Behind the engine on a mower's cutting deck stand a belt-driven generator, a regulator and a starter solenoid, which need a ventilated cover against hands and debris, 500 a year. With the generator's axis at deck level as datum, x to the rear, the generator is 124 mm high, the other two units reach up to 152 mm from the middle, the engine's tank ends at x -69, drive motors stand 181 mm to each side when the deck is up, and M6 threads in the deck wait at x -43 and 67, 173 mm either side. The cover must also hold the engine's cable loom by an M5 clip screw at x 90, 84 mm to the right and 231 mm up, while the deck shakes at 50 Hz.

The cable clip sets the height: its screw is 231 mm up, so the cover stands 245 mm tall, far above the generator. A simple bridge of 2 mm DC01 does this, laser cut and folded, with a slotted screen of the same sheet at front and rear.

The walls stand 160 mm from the middle, 6 mm inside clearance to the units and 21 mm from the motors. The front edge is at x -60, 9 mm behind the tank. Feet 20 mm wide turn outward over the deck's threads, and their 7.6 mm holes absorb folding error. Each M6 head sits on a 12 mm washer, as alone it barely covers such a hole when the bolt sits to one side.

Each wall has 18 upright slots, 54 × 6 mm, which let heat out and keep fingers off. At the rear the top folds down in a 60 mm lip. It stiffens the free edge and carries the clip's 5.5 mm hole. Powder coat protects it.

With open ends, such a bridge misses two needs. Hands and debris get in at the rear, over 316 × 185 mm, and at the front, over its full height. It also sways: its walls, 144 mm wide and 243 mm high, give at most 24EI/h³ = 24 × 210,000 × 96 / 243³ = 34 N/mm, which under about 1.4 kg means 25 Hz. A four-stroke single at 3000 rpm fires at just that rate, so the clip would shake and the folds could crack.

So each end has a screen, flanged and spot-welded to the walls, to the top in front and to the lip behind. Its slots, 50 × 6 mm at 10 mm pitch, leave 32% of the front and 43% of the rear open for air. The 4 mm strips between them, 28 in a full row, give 28 × 12 × 210,000 × 10.7 / 50³ = 6,000 N/mm. With three rows in each of two screens that makes 4,000 N/mm, so even the whole cover, under 4 kg, sways at about 160 Hz, far above the engine's 25 and 50 Hz.

Up to 130 mm above the deck the front screen stands 8 mm forward, which leaves 6 mm to the generator's foot at x -60. The cover still goes on from above, as tank and generator are 9 mm apart. The clip's hole has a weld nut, as its back can't be reached, and the screw takes thread lock.

Notches 10 mm wide and 60 mm high, open below, let the cover lift off over the leads. They are 105 mm to the left and 115 mm to the right in front, and 135 mm to the right behind. Rubber edging along them and the lower edges leaves 6 mm, as narrow as the slots. The loom's designer is asked to bring the leads, up to 6 mm thick, through these notches one above another, and to end the loom's sheath behind the rear screen, 70 mm above the deck. The edging and the M6 washers are bought, and not drawn below.

The part in FreeCAD (millimetres):

```python
"""Generator cover. x runs to the rear, y to the right, z up; the generator's axis is at x 138, y 0, and the deck's top at z 221."""

import math
import FreeCAD as App
import Part
from FreeCAD import Vector

SIDES = (-1, 1)  # left, right
THIN = 2
CLEAR = {3: 3.4, 4: 4.5, 5: 5.5, 6: 6.6, 8: 9, 10: 11, 12: 13}  # clearance holes
DECK_Z = 221
HOUSING_X, HOUSING_HALF, HOUSING_Z, HOUSING_FOOT = (78, 222), 160, 466, 20
HOUSING_BOLTS = [(x, side * (HOUSING_HALF + 13)) for x in (95, 205) for side in SIDES]
HOUSING_BACK = HOUSING_X[1] + 3 * THIN
CLIP_AT = (84, 438)
CLIP_SCREW = 14
SCREEN_X, STEP_Z = HOUSING_X[0] - 8, 351  # below the step the front screen stands forward, clear of the generator's foot
SCREEN_FOOT, SCREEN_FLANGE = DECK_Z + 2, 16  # rubber edging fills the gap to the deck
BITE = 0.1  # the screens sink so far into the bridge, in place of spot welds
NOTCH_W, NOTCH_H = 10, 60  # for the leads; the edging takes 2 on each side
SCREENS = [(SCREEN_X - 1, (-105, 115), (258, 316, 411)), (HOUSING_X[1], (135,), (258, 316, 374))]  # where the cut starts, notches, rows of slots


def outline(corners):
    """A face through corners (point, radius); radius 0 leaves a corner sharp."""
    bends = []
    for k, (corner, radius) in enumerate(corners):
        if not radius:
            bends.append((corner,))
            continue
        back = (corners[k - 1][0] - corner).normalize()
        ahead = (corners[(k + 1) % len(corners)][0] - corner).normalize()
        half = back.getAngle(ahead) / 2
        reach = radius / math.tan(half)
        middle = (back + ahead).normalize() * (radius / math.sin(half) - radius)
        bends.append((corner + back * reach, corner + middle, corner + ahead * reach))
    edges = []
    for k, bend in enumerate(bends):
        edges.append(Part.LineSegment(bends[k - 1][-1], bend[0]).toShape())
        if len(bend) == 3:
            edges.append(Part.Arc(*bend).toShape())
    return Part.Face(Part.Wire(edges))


def folded(points, t, along):
    """A bent sheet, extruded along a vector: one of its faces runs through the points, and the metal lies to their left."""
    inside, outside = t, 2 * t
    normal = Vector(along).normalize()
    ways = [(b - a).normalize() for a, b in zip(points, points[1:])]
    near, far = [], []
    for point, come, go in zip(points, [ways[0], *ways], [*ways, ways[-1]]):
        across = normal.cross(come + go) * (t / (1 + come.dot(go)))
        turn = come.cross(go).dot(normal)
        radii = (0, 0) if abs(turn) < 1e-9 else (outside, inside) if turn > 0 else (inside, outside)
        near.append((point, radii[0]))
        far.append((point + across, radii[1]))
    return outline(near + far[::-1]).extrude(along)


def slot(centre, length, width, along):
    """An upright slot of the given overall length, extruded along a horizontal vector."""
    tip = Vector(0, 0, length / 2)
    up = Vector(0, 0, (length - width) / 2)
    side = Vector(0, 0, 1).cross(Vector(along).normalize()) * (width / 2)
    a, b = centre + up + side, centre + up - side
    c, d = centre - up - side, centre - up + side
    edges = [Part.Arc(a, centre + tip, b), Part.LineSegment(b, c), Part.Arc(c, centre - tip, d), Part.LineSegment(d, a)]
    return Part.Face(Part.Wire([e.toShape() for e in edges])).extrude(along)


front, rear = HOUSING_X
half = [(HOUSING_HALF + HOUSING_FOOT, DECK_Z + THIN), (HOUSING_HALF, DECK_Z + THIN), (HOUSING_HALF, HOUSING_Z)]
section = [*half, *[(-y, z) for y, z in half[::-1]]]
cover = folded([Vector(front, y, z) for y, z in section], THIN, Vector(rear - front, 0, 0))

width = HOUSING_HALF - 3 * THIN
section = [(HOUSING_BACK, HOUSING_Z - 60), (HOUSING_BACK, HOUSING_Z), (rear - 10, HOUSING_Z)]
sheet = folded([Vector(x, width, z) for x, z in section], THIN, Vector(0, -2 * width, 0))
cover = cover.fuse(sheet).removeSplitter()

edge, top = HOUSING_HALF - THIN + BITE, HOUSING_Z - THIN + BITE
width = edge - 5
section = [(front + SCREEN_FLANGE, top), (front, top), (front, STEP_Z + 8), (SCREEN_X, STEP_Z), (SCREEN_X, SCREEN_FOOT)]
sheet = folded([Vector(x, width, z) for x, z in section], THIN, Vector(0, -2 * width, 0))  # front screen with its step and top flange
cover = cover.fuse(sheet).removeSplitter()

for end, face, back, low, high in ((1, SCREEN_X, front + SCREEN_FLANGE, SCREEN_FOOT, STEP_Z - 2), (1, front, front + SCREEN_FLANGE, STEP_Z + 10, HOUSING_Z - 7),
                                   (-1, HOUSING_BACK - THIN + BITE, rear - SCREEN_FLANGE, SCREEN_FOOT, HOUSING_Z - 40)):
    section = [(back, end * edge), (face, end * edge), (face, -end * edge), (back, -end * edge)]
    sheet = folded([Vector(x, y, low) for x, y in section], THIN, Vector(0, 0, high - low))
    cover = cover.fuse(sheet).removeSplitter()  # side flanges of the front screen below and above its step, and the rear screen

for start, notches, rows in SCREENS:
    through = Vector(12, 0, 0)
    cuts = [slot(Vector(start, 10 * k, z), 50, 6, through)
            for k in range(-14, 15) for z in rows if z > rows[0] or all(abs(10 * k - y) > 14 for y in notches)]
    cuts += [slot(Vector(start, y, DECK_Z), 2 * NOTCH_H, NOTCH_W, through) for y in notches]
    cover = cover.cut(cuts)

cuts = [slot(Vector((front + rear) / 2 + 13 * k, HOUSING_HALF, 342 + side * 37), 54, 6, Vector(0, -2 * HOUSING_HALF, 0))
        for k in range(-4, 5) for side in SIDES]
cover = cover.cut(cuts)

cover = cover.cut([Part.makeCylinder(CLEAR[6] / 2 + 0.5, THIN, Vector(x, y, DECK_Z)) for x, y in HOUSING_BOLTS])

y, z = CLIP_AT[0], CLIP_AT[1] + CLIP_SCREW
inner = HOUSING_BACK - THIN
cover = cover.cut(Part.makeCylinder(CLEAR[5] / 2, THIN, Vector(inner, y, z), Vector(1, 0, 0)))
cover = cover.fuse(Part.makeBox(4, 9, 9, Vector(inner - 4, y - 4.5, z - 4.5)))  # weld nut
cover = cover.cut(Part.makeCylinder(2.5, 4, Vector(inner - 4, y, z), Vector(1, 0, 0)))  # M5

result = cover.removeSplitter()
Part.show(result)
```
